The lifting posts of a stone saw pass through its saddle beside an upright steel wall, where slurry could reach them. Enclose them there.

- Datum: the wall's outer face, at the middle between the posts.
- The wall has a window about that middle, 340 mm wide and 251 mm high, at half its height. It opens on the gap between the wall and the saddle's beam, which is open at the saddle's ends.
- Two 60 mm posts stand at x ±165, 48 mm out. Their bushes, 76 mm across, reach into the space.
- On one side of the saddle a 76 mm cylinder also stands at x 0, 53 mm out. One design must serve both sides.
- Plates close the space above and below, 431 mm apart. They reach x ±235 and 118 mm out, and are unbolted for service while the housing stays on the wall.
- Nothing may touch the moving posts.
- No load but splashing and knocks. 240 a year.

But for the wall's window, wall and end plates already close three sides, so what is missing there is a U. One strip of S235 with two bends on the brake gives it, with no seams at the corners, and its two free edges are welded to the wall.

The U alone leaves the window open, 340 x 251 mm, and slurry that enters beside the beam can reach the posts through it. The housing therefore has a back, a 3 mm sheet of S235, 442 x 281 mm, which fits between its sides and laps the wall by 15 mm above and below the window and by 51 mm beside it. It is welded to the sides from behind, and ground flush with their free edges. Once the housing is on the wall, the back's upper and lower edges are welded to the wall through the open ends, before plates and posts are fitted. It leaves 12 mm to the cylinder and 15 mm to the posts, and ends short of the bushes.

The housing is 450 mm wide and 112 mm deep outside, just inside the edges of the end plates. With 4 mm sheet the inner face lies 108 mm out. That leaves 17 mm to the cylinder and 22 mm to the bushes, and 18 mm beside the bushes, so weld distortion cannot bring it into contact. The sheet is thick enough to take knocks and a continuous weld.

The height is 429 mm, which leaves 1 mm at each end. The bolted plates then seat on the wall's edges and never on the housing.

CAD program (build123d, mm):

```python
"""Post housing, with a back that covers the window in the wall."""

from build123d import *

SHOE, SHOE_LIFT = (100, 200, 60), 16  # the lift is from the beam's top to the shoe
BEAM_Z = 1520
BEAM_FLANGE = (270, 25)
BEAM_WEB = (20, 265)
BEAM_TOP = BEAM_Z + 2 * BEAM_FLANGE[1] + BEAM_WEB[1]
ROOF_Z = BEAM_TOP + SHOE_LIFT + SHOE[2]
KEEPER_Z = 1450
HEAVY_PLATE = 30
CHEEK_Z = KEEPER_Z + HEAVY_PLATE
HOUSING, HOUSING_SHEET = (450, 112), 4
BACK = (HOUSING[0] - 2 * HOUSING_SHEET, 3, 281)  # wide, thick, high: it laps the wall by 15 above and below the window


def bent_section(points, thick):
    """Sheet that lies left of a run of points, bent with an inside radius of one thickness."""
    near = [Vector(p) for p in points]
    ways = [(b - a).normalized() for a, b in zip(near, near[1:])]
    lefts = [Vector(-w.Y, w.X) for w in (ways[0], *ways, ways[-1])]
    far = [p + (a + b) * (thick / (1 + a.dot(b))) for p, a, b in zip(near, lefts, lefts[1:])]
    with BuildSketch() as section:
        Polygon(*near, *far[::-1], align=None)
        for k in range(1, len(near) - 1):
            inner, outer = (far[k], near[k]) if ways[k - 1].cross(ways[k]).Z > 0 else (near[k], far[k])
            fillet(section.vertices().sort_by_distance(inner)[0], thick)
            fillet(section.vertices().sort_by_distance(outer)[0], 2 * thick)
    return section.sketch


half, deep, high = HOUSING[0] / 2, HOUSING[1], ROOF_Z - CHEEK_Z - 2
with BuildPart() as housing:
    with BuildSketch():
        add(bent_section([(-half, 0), (-half, -deep), (half, -deep), (half, 0)], HOUSING_SHEET))
    extrude(amount=high)
    with Locations((0, 0, high / 2)):
        Box(*BACK, align=(Align.CENTER, Align.MAX, Align.CENTER))  # welded to both sides, flush with their free edges

result = housing.part
```
